Two single contacts connect a toy's row of AA cells to its wires; one design should do for both, 200,000 a year.

Datum: the battery bay's floor, on the cell's axis, at the end wall. The cell's axis is 7.3 mm above the floor and the cover 14.7 mm. The end wall has a groove, open at the top, 11.3 mm wide and 0.5 mm deep. Lips in front of it leave 9.4 mm open and stand up to 1.55 mm from the wall. A cell's shoulder may rest on them, and its plus pole may stand only 1 mm proud.

The floor is 1.5 mm thick, with a slot of 2.75 × 0.5 mm at the wall. Behind it a wire 0.8 mm thick is soldered on.

One contact meets a plus pole. The other carries a soldered spring, 3.7 mm inside, that presses with 4 N. Current stays under 0.75 A. The contact must not lift out when cells are changed.

A cell that rests on the lips with a 1 mm pole reaches only to 1.55 − 1 = 0.55 mm from the wall. A flat plate in the 0.5 mm groove would miss it. So the plate carries an embossed pip, 0.5 mm high, on the cell's axis. The same pip, 3.4 mm across at its foot, centres the 3.7 mm spring on the other contact, and one part serves both ends.

It is stamped from 0.4 mm mild steel and nickel plated, so that it solders well and doesn't rust. The plate is 11 mm wide and 12 mm high, slides down the groove and stays under the cover. Its top corners are rounded.

A tag 2.6 mm wide goes through the floor's slot and is folded over by 60 degrees behind it. That holds the contact down without a screw. A 1 mm hole near the tag's end takes the wire before soldering.

The model, in build123d:

```python
"""Terminal."""

import math
from build123d import *

DRAFT = 1.5
CELL_PITCH = 14.8
CELL_X = -29
BAY_FLOOR = -21.7
BAY_FLOOR_T = 1.5
CONTACT_T = 0.4
CONTACT_W = 11
CONTACT_H = 12
TAG_W = 2.6
TAG_BEND_R = 0.2
TAGS = {1: (5.2, 60), 2: (4, 90)}  # for a plate across one or two cells: the length of its tags, and how far they are folded over
TAG_HOLE = (0, 1.2 - TAGS[1][0])
PIP_D, PIP_H = 2.4, 0.5  # embossed in the plates: it reaches a plus pole that stands only 1 proud (IEC LR6) past the lips, or centres a spring
WIRE_HOLE_D = 1


def spot(axis, u, v, h):
    """Outlines drawn across X are in (Y, Z), those across Y in (X, Z), those across Z in (X, Y)."""
    return Vector(*{"X": (h, u, v), "Y": (u, h, v), "Z": (u, v, h)}[axis])


def symmetric(half):
    return [*half, *((-p[0], *p[1:]) for p in reversed(half) if p[0])]


def oblong(u0, u1, v0, v1, radius=0):
    return [(u0, v0, radius), (u1, v0, radius), (u1, v1, radius), (u0, v1, radius)]


def mitres(outline):
    """For each corner, how it moves when all sides move in by 1, and whether it is convex."""
    points = [Vector(*p[:2]) for p in outline]
    turn = math.copysign(1, sum(a.cross(b).Z for a, b in zip(points, points[1:] + points[:1])))
    for before, here, after in zip(points[-1:] + points, points, points[1:] + points[:1]):
        a, b = (here - before).normalized(), (after - here).normalized()
        yield Vector(-a.Y - b.Y, a.X + b.X) * (turn / (1 + a.dot(b))), math.copysign(1, a.cross(b).Z * turn)


def inset(outline, by):
    by = by if isinstance(by, list) else [by] * len(outline)
    return [(p[0] + m.X * d, p[1] + m.Y * d, max(p[2] - convex * d, 0.2) if p[2:] and p[2] else 0) for p, (m, convex), d in zip(outline, mitres(outline), by)]


def ring(axis, outline, height):
    """A closed wire of lines and corner arcs; height is a number or a function of (u, v)."""
    lift = lambda p: spot(axis, p.X, p.Y, height(p.X, p.Y) if callable(height) else height)
    points, bends = [Vector(*p[:2]) for p in outline], []
    for before, here, after, given in zip(points[-1:] + points, points, points[1:] + points[:1], outline):
        a, b, radius = (before - here).normalized(), (after - here).normalized(), given[2] if given[2:] else 0
        half = math.acos(max(-1, a.dot(b))) / 2
        reach = radius / math.tan(half)
        bends.append([here + a * reach, here + (a + b).normalized() * (radius / math.sin(half) - radius), here + b * reach] if radius else [here])
    edges = []
    for bend, following in zip(bends, bends[1:] + bends[:1]):
        edges += [Edge.make_three_point_arc(*map(lift, bend))] if bend[1:] else []
        edges.append(Edge.make_line(lift(bend[-1]), lift(following[0])))
    return Wire(edges)


def slab(axis, outline, top, wall=0, base=0, bevel=0, edge=0, draft=DRAFT, slope=(0, 0), at=None):
    """A drafted block from base to top. The outline holds at height `at` (the base if not given); the top may slope from the first corner,
    and has a bevel or a rounded edge. With wall: the room inside it, open at the base."""
    way, lean, at = math.copysign(1, top - base), math.tan(math.radians(draft)), base if at is None else at
    first, outline = outline[0], inset(outline, wall)
    base, top = base - way * (wall > 0), top - way * wall * math.hypot(1, *slope)
    bevel, edge = max(bevel - 0.6 * wall, 0), edge - wall
    level = lambda drop: lambda u, v: top - way * drop + slope[0] * (u - first[0]) + slope[1] * (v - first[1])
    shoulder = inset(outline, [way * lean * (level(bevel)(*p[:2]) - at) / (1 - way * lean * (slope[0] * m.X + slope[1] * m.Y)) for p, (m, _) in zip(outline, mitres(outline))])
    rings = [ring(axis, inset(outline, way * lean * (base - at)), base), ring(axis, shoulder, level(bevel))]
    block = Solid.make_loft(rings + [ring(axis, inset(shoulder, bevel), level(0))] if bevel else rings, ruled=True)
    if edge > 0.2:
        crown = max(block.faces(), key=lambda f: f.normal_at().dot(spot(axis, 0, 0, way)))
        block = block.fillet(edge, crown.edges())
    return block


def peg(axis, at, d, base, top, draft=0.5):
    """A round boss or core pin of diameter d at its base; a negative draft widens it."""
    plane = Plane(spot(axis, *at, base), z_dir=spot(axis, 0, 0, math.copysign(1, top - base)))
    if not draft:
        return Solid.make_cylinder(d / 2, abs(top - base), plane)
    return Solid.make_cone(d / 2, d / 2 - abs(top - base) * math.tan(math.radians(draft)), abs(top - base), plane)


def common(shape, limit):
    with BuildPart() as part:
        add(shape)
        add(limit, mode=Mode.INTERSECT)
    return part.part


def contact_outline(cells):
    """A flat plate across one or two cells, with a tag under each that goes through the bay's floor; a single one's tag takes a wire."""
    half, length = (cells - 1) * CELL_PITCH / 2, TAGS[cells][0]
    tags = [(x + p[0], *p[1:]) for x in sorted({-half, half}) for p in symmetric([(-TAG_W / 2, 0), (-TAG_W / 2, -length, 0.8)])]
    side = half + CONTACT_W / 2
    return [(-side, 0, 0.5), *tags, (side, 0, 0.5), (side, CONTACT_H, 2), (-side, CONTACT_H, 2)]


def contact_pips(cells):
    """Where the cells' axes meet a plate."""
    return [((k - (cells - 1) / 2) * CELL_PITCH, BAY_FLOOR - CELL_X) for k in range(cells)]


def contact_blank(cells):
    pips = lambda face: [peg("Z", at, PIP_D + 2 * PIP_H, face, face + PIP_H, 45) for at in contact_pips(cells)]
    with BuildPart() as plate:
        add([slab("Z", contact_outline(cells), CONTACT_T, draft=0), *pips(CONTACT_T)])
        add(pips(0), mode=Mode.SUBTRACT)
        if cells == 1:
            add(peg("Z", TAG_HOLE, WIRE_HOLE_D, -1, 1, 0), mode=Mode.SUBTRACT)
    return plate.part


def tag_fold(cells):
    """Where the fold behind the bay's floor starts, the length that it takes, and where it puts the tags' ends."""
    start, angle = TAG_BEND_R - BAY_FLOOR_T, TAGS[cells][1]
    allowance, line = math.radians(angle) * (TAG_BEND_R + CONTACT_T / 2), Pos(0, start, CONTACT_T + TAG_BEND_R)
    return start, allowance, line * Rot(-angle, 0, 0) * line.inverse() * Pos(0, allowance, 0)


cells = 1

blank, (start, allowance, fold), half = contact_blank(cells), tag_fold(cells), (cells - 1) * CELL_PITCH / 2
between = lambda low, high: common(blank, slab("Z", oblong(-20, 20, low, high), 1, base=-1, draft=0))
bends = [Solid.revolve(Face(ring("Y", oblong(x - TAG_W / 2, x + TAG_W / 2, 0, CONTACT_T), start)), TAGS[cells][1], Axis((0, start, CONTACT_T + TAG_BEND_R), (-1, 0, 0))) for x in {-half, half}]
with BuildPart() as plate:
    add([between(start, 20), *bends, fold * between(-20, start - allowance)])

result = plate.part
```
